One shaft on each side of a tracked robot drives two wheels, a flipper's wheel and the main track's wheel outside it. This part joins both to the shaft.

Datum: its inner end, which rests on a ring on the shaft.

- Shaft: 20 mm, with a 6 × 6 × 40 mm key sunk 3.5 mm. An end washer clamps the part at 61 mm.
- The flipper wheel's hub fills the length from −9 to 17 mm, the main wheel's from 43 to 69 mm. Both have a 42.5 mm bore and four M6 screws on a 54 mm circle, which reach up to 13 mm past the wheel. The flipper wheel's pattern is turned by 45°.
- Between the wheels there is room for 100 mm across.
- Torque: 42 N m at the peak. The laden robot's 740 N may rest on the main wheel.
- Mud and water. Forty a year.

The two wheel hubs leave a gap of 26 mm, so a flange of that thickness gives both a face to bolt against. A nose 42 mm across on each side centres the wheels. All of it is turned from one 6061 bar in two chuckings, which keeps the seats true to the bore.

The key decides whether aluminium will do. At 42 N m it pushes with 4,200 N on a flank 2.5 mm high and 34 mm long: 49 MPa, which 6061 carries easily. The keyway is broached right through.

The flange is 70 mm across, which leaves 5 mm outside the M6 threads. These are 18 mm deep from both faces. In line they would run into each other, but the 45° turn sets them side by side.

Eight 10 mm holes between the threads take out about 44 g and still leave 2 mm of wall at the rim. Powder coating keeps mud off the metal, with bore, keyway, seats, threads and all clamped faces masked.

CAD program (OpenSCAD, mm):

```openscad
// Front hub. z runs outward from the robot's middle plane, so the inner end lies at z = 180.

$fn = 96;
eps = 0.01;

TRACK_Y = 236;
FLIPPER_Y = 184;
PITCH = 1;  // M6
HUB_HALF = 13;
HUB_D = 42;
HUB_FLANGE_D = 70;
HUB_BOLT_R = 27;
HUB_BORE = 20;
HUB_KEY = [6, 6, 40, 3.5];  // DIN 6885: wide, high, long, sunk
HUB_Y = [180, 241];

// Corners [r, z, chamfer]
FRONT_HUB = [
    [HUB_BORE / 2, HUB_Y[0], 0.5],
    [HUB_D / 2, HUB_Y[0], 0.8],
    [HUB_D / 2, FLIPPER_Y + HUB_HALF, 0],
    [HUB_FLANGE_D / 2, FLIPPER_Y + HUB_HALF, 0.5],
    [HUB_FLANGE_D / 2, TRACK_Y - HUB_HALF, 0.5],
    [HUB_D / 2, TRACK_Y - HUB_HALF, 0],
    [HUB_D / 2, HUB_Y[1], 0.8],
    [HUB_BORE / 2, HUB_Y[1], 0.5]
];

function xy(c) = [c[0], c[1]];
function toward(a, b) = (b - a) / norm(b - a);
function keyway_top(key, bore) = bore / 2 + key[1] - key[3] + 0.3;

// The points of an outline with its corners sharp or chamfered.
function outline(corners) = let (n = len(corners)) [
    for (k = [0 : n - 1])
        let (
            p = xy(corners[k]),
            cut = corners[k][2],
            back = toward(p, xy(corners[(k + n - 1) % n])),
            on = toward(p, xy(corners[(k + 1) % n]))
        )
        each cut > 0 ? [p + back * cut, p + on * cut] : [p]
];

module circle_of(r, count, start = 0) {
    for (k = [0 : count - 1])
        rotate([0, 0, start + 360 * k / count])
            translate([r, 0, 0])
                children();
}

// Blind threads, drilled three pitches deeper.
module tapped(d, depth) {
    core = (d - PITCH) / 2;
    deep = depth + 3 * PITCH;
    rotate_extrude()
        polygon([
            [0, eps], [d / 2, eps], [d / 2, -depth],
            [core, -depth], [core, -deep], [0, -deep - 0.6 * core]
        ]);
}

module drill(d, depth) {
    translate([0, 0, -depth - eps])
        cylinder(d = d, h = depth + 2 * eps);
}

module keyway(key, bore) {
    translate([0, -key[0] / 2, HUB_Y[0] - eps])
        cube([keyway_top(key, bore), key[0], HUB_Y[1] - HUB_Y[0] + 2 * eps]);
}

difference() {
    rotate_extrude()
        polygon(outline(FRONT_HUB));

    keyway(HUB_KEY, HUB_BORE);

    translate([0, 0, TRACK_Y - HUB_HALF])
        circle_of(HUB_BOLT_R, 4)
            tapped(6, 18);

    translate([0, 0, FLIPPER_Y + HUB_HALF])
        circle_of(HUB_BOLT_R, 4, 45)
            mirror([0, 0, 1])
                tapped(6, 18);

    // to save weight
    translate([0, 0, TRACK_Y - HUB_HALF])
        circle_of(HUB_BOLT_R + 1, 8, 22.5)
            drill(10, TRACK_Y - FLIPPER_Y - 2 * HUB_HALF);
}
```
